A gearmotor is bolted to the outside of a 5 mm steel wall, and its screws must be driven from the motor's side. Inside is a closed chain case that no spanner reaches. Design what the screws pull against.

The datum is the motor's axis. The flange has four 6.6 mm holes on a 100 mm circle, at 45 degrees. The wall has slots, so the motor can slide 1 mm toward the wheel shaft and 4 mm away from it to tension the chain; your part slides along. The sprocket, 74 mm over its teeth, must pass through it with the motor.

Inside, the roof is 46.5 mm above the axis, the floor 48 mm below, and the end wall 48.5 mm behind. The chain runs 14.7 mm from the wall. It pulls with up to 2.3 kN, and motor torque reaches 80 N m. 100 a year.

One plate with four tapped holes replaces four loose nuts and can't turn. It is 88 mm square: at full slide its edge stands 44 + 4 = 48 mm behind the datum, 0.5 mm from the end wall. The 76 mm hole passes the sprocket with 1 mm all round and leaves 9 mm of metal between itself and each thread.

The joint holds by friction. The chain's 2.3 kN and the torque's 80/0.05 = 1.6 kN add up to 3.9 kN at worst. Four M6 screws tightened to 9 kN hold 4 × 9 × 0.15 = 5.4 kN.

A thickness of 6 mm gives a thread length equal to the screw's diameter and leaves 8.7 mm to the chain, so screw ends may stand out a little. The plate is laser-cut from S235, drilled, tapped and zinc-plated. Its corners are rounded to 6 mm.

CAD program (CadQuery, mm):

```python
"""Nut plate. It slides with the motor, inside the chain's case; the motor's sprocket passes through it."""

import cadquery as cq

MOTOR_BOLTS = 100
NUT_PLATE = 88
NUT_PLATE_T = 6
NUT_PLATE_HOLE = 76

width = NUT_PLATE
length = NUT_PLATE
thickness = NUT_PLATE_T
corner = 6

plate = (
    cq.Workplane("XY")
    .box(width, length, thickness, centered=(True, True, False))
    .edges("|Z")
    .fillet(corner)
    .faces(">Z")
    .workplane(origin=(0, 0, thickness))
    .hole(NUT_PLATE_HOLE)
    .polarArray(MOTOR_BOLTS / 2, 45, 360, 4)
    .hole(6)
)

result = plate
```
